Design the last piece of a robot wrist, to which the spray gun's bracket is bolted. Measure outward from the reducer's output face.

- Reducer output: Ø34, standing 4 mm proud of its housing. It has six M3 threads on Ø13.5 and a Ø3 dowel at radius 13, midway between two threads and 4 mm proud.
- A Ø40 lip seal runs on this piece from 3 to 7 mm out. The fixed cap round it ends at 7 mm.
- The tool side follows ISO 9409-1-31.5-4-M5, with its face 13 mm out. Seen from the tool, the pin hole lies 120° clockwise from the dowel.
- Loads: 150 N across the face, and 23 N m peak about the axis.
- Paint mist and thinner. 400 a year.

One Ø40 surface does two jobs: the seal runs on its inner part, and the last 6 mm beyond the cap centre the tool. I turn the piece from C45, which gives the M5 threads and the seal track a harder base than aluminium, and plate it with yellow zinc.

A 3 mm skirt at the back fits over the Ø34 output and centres the flange. In front, the standard's Ø20 recess goes 9 mm deep, to a 4 mm floor. The six M3 heads sit in it, below the tool face.

With class 12.9 screws, friction carries about 6 × 3.6 kN × 0.15 × 6.75 mm = 22 N m. The dowel, in a reamed hole, sets the angle and takes the small remainder at peak.

The four M5 threads are 8 mm deep and blind, so nothing leaks through them. The six M3 holes do go through the floor, and thinner could creep from them along the joint to the back of the seal. Their screws therefore go in with sealing threadlocker, and a thin bead of liquid gasket in the corner of the skirt closes the joint round the output, outside the faces that carry the torque.

The part in FreeCAD (millimetres):

```python
"""Tool flange."""

import FreeCAD as App
import Part
from FreeCAD import Vector
import math

Z = Vector(0, 0, 1)


def polar(r, angle, z=0):
    return Vector(r * math.cos(math.radians(angle)), r * math.sin(math.radians(angle)), z)


def circle(d, n, start=0, z=0):
    return [polar(d / 2, start + 360 * k / n, z) for k in range(n)]


FLANGE_LENGTH = 72
LEAD_IN = 0.5
POINT_ANGLE = 140
PLAY = 0.04  # of a pilot, taken off the shaft
PITCH = {3: 0.5, 4: 0.7, 5: 0.8, 6: 1, 8: 1.25}
CLEAR = {3: 3.4, 4: 4.5, 5: 5.5, 6: 6.6}
SIZE_14 = dict(face=11, out=34, out_pcd=13.5, out_n=6)
PILOT_DEPTH = 3


def dowel_spot(unit):
    """The dowel that clocks a link on a reducer's output."""
    return polar(unit["out"] / 2 - 4, 180 / unit["out_n"])


WRIST_NOSE = 48
TOOL_PILOT, TOOL_RECESS, TOOL_PCD, TOOL_FLOOR = 40, 20, 31.5, 4
TOOL_FACE = FLANGE_LENGTH - WRIST_NOSE - SIZE_14["face"]
# spots, direction out of the metal, diameter, depth, kind: drill, ream or tap
TOOL_HOLES = {"tool screws": (circle(TOOL_PCD, 4, 45, TOOL_FACE), Z, 5, 8, "tap"),
              "tool pin": ([Vector(0, -TOOL_PCD / 2, TOOL_FACE)], Z, 5, 6, "ream"),
              "J6 output": (circle(SIZE_14["out_pcd"], SIZE_14["out_n"], 0, TOOL_FLOOR), Z, CLEAR[3], TOOL_FLOOR + 1, "drill"),
              "J6 dowel": ([dowel_spot(SIZE_14)], -Z, 3, 4.5, "ream")}


def spun(points):
    """Revolves a section of (radius, z) about the z axis."""
    corners = [Vector(r, 0, z) for r, z in points]
    face = Part.Face(Part.makePolygon(corners + corners[:1]))
    return Part.makeSolid(face.revolve(Vector(0, 0, 0), Z, 360).Shells[0])


def drill(spots, out, d, depth, kind):
    """The cutters of a hole pattern."""
    r = d / 2
    section = [(0, 0), (r, 0), (r, -depth)]
    if kind == "tap":
        r, deeper = round(d - PITCH[d], 1) / 2, depth + 2 * PITCH[d]
        section += [(r, -depth), (r, -deeper)]
    elif kind == "ream":
        r, deeper = round(d - 0.2, 1) / 2, depth + 1
        section += [(r, -depth), (r, -deeper)]
    tip = r / math.tan(math.radians(POINT_ANGLE / 2))
    cutter = spun([*section, (0, section[-1][1] - tip)])
    turn = App.Rotation(Z, out)
    return [cutter.transformed(App.Placement(spot, turn).toMatrix()) for spot in spots]


pilot = (TOOL_PILOT - PLAY / 2) / 2
socket = SIZE_14["out"] / 2
recess = TOOL_RECESS / 2

# with a lead-in on each edge that stands out
flange = spun([
    (0, 0),
    (socket, 0),
    (socket, -PILOT_DEPTH + LEAD_IN),
    (socket + LEAD_IN, -PILOT_DEPTH),
    (pilot - LEAD_IN, -PILOT_DEPTH),
    (pilot, -PILOT_DEPTH + LEAD_IN),
    (pilot, TOOL_FACE - LEAD_IN),
    (pilot - LEAD_IN, TOOL_FACE),
    (recess + LEAD_IN, TOOL_FACE),
    (recess, TOOL_FACE - LEAD_IN),
    (recess, TOOL_FLOOR),
    (0, TOOL_FLOOR),
])

for pattern in TOOL_HOLES.values():
    for cutter in drill(*pattern):
        flange = flange.cut(cutter)

result = flange
Part.show(result)
```
